Three clamps on each compass are tightened by finger and thumb, which makes 900,000 nuts a year. All three should use the same nut.

Datum: the outer face of a steel washer, 8.5 mm in diameter with a 2.7 mm hole. An M2.5 bolt stands 2.8 mm out of it. A bought brass insert, 3.5 mm in diameter and 3 mm long with an M2.5 thread, is available and is pressed in hot.

The clamps need about 0.1 N m, and users will loosen and tighten them for years. On the feet, the bolt's axis is only 12.9 mm above the paper, and fingers must get round the nut there. The bolt's end should be covered.

At 9.9 mm diameter, 0.1 N m takes 0.1 / 0.0099 = 10 N from finger and thumb, and the rim stays about 8 mm above the paper. Twenty-four flutes along the axis give grip and let the mould open along them.

The body is moulded in ABS. A plastic thread would wear with constant use, so the nut takes the brass insert in a 3.2 mm hole. A 3.5 mm hole, as wide as the insert itself, would leave no plastic to melt into the knurls, and the insert could turn in the nut at 0.1 N m. The hole is therefore 0.3 mm smaller than the insert; if the insert's maker gives another size, the hole takes that before the mould is made. The hole is 3.5 mm deep, which leaves room beyond the insert, and it is closed by 1 mm of plastic that covers the bolt's end.

The nut is 4.5 mm high in all. A hub 7.4 mm across and 0.6 mm high bears on the washer and keeps the fluted rim off it. A small raised cap finishes the outer end.

The part in FreeCAD (millimetres):

```python
"""Thumb nut. Its hub bears on z = 0."""

import FreeCAD as App
import Part
from FreeCAD import Vector

FLUTE_D = 0.8
KNOB_D, KNOB_L, KNOB_HUB_D, KNOB_HUB_L, KNOB_CAP_D, KNOB_CAP_L, KNOB_FLUTES = 9.9, 4.5, 7.4, 0.6, 4.8, 0.7, 24
INSERT_D = 3.5
INSERT_HOLE_D = INSERT_D - 0.3  # leaves plastic to melt into the insert's knurls
INSERT_HOLE_L = 3.5

origin = Vector(0, 0, 0)
z_axis = Vector(0, 0, 1)

rim_l = KNOB_L - KNOB_HUB_L - KNOB_CAP_L
rim = Part.makeCylinder(KNOB_D / 2, rim_l, Vector(0, 0, KNOB_HUB_L))
rim = rim.makeChamfer(0.25, [e for e in rim.Edges if isinstance(e.Curve, Part.Circle)])

flute = Part.makeCylinder(FLUTE_D / 2, KNOB_L, Vector(KNOB_D / 2 + 0.05, 0, 0))
flutes = [flute.rotated(origin, z_axis, i * 360 / KNOB_FLUTES) for i in range(KNOB_FLUTES)]
rim = rim.cut(flutes).rotated(origin, z_axis, 180 / KNOB_FLUTES)

hub = Part.makeCylinder(KNOB_HUB_D / 2, KNOB_HUB_L)
cap = Part.makeCylinder(KNOB_CAP_D / 2, KNOB_L)
cap = cap.makeFillet(0.3, [e for e in cap.Edges if e.BoundBox.ZMin > KNOB_L / 2])
insert_hole = Part.makeCylinder(INSERT_HOLE_D / 2, INSERT_HOLE_L)

knob = rim.multiFuse([hub, cap]).removeSplitter().cut(insert_hole)

result = knob
Part.show(result)
```
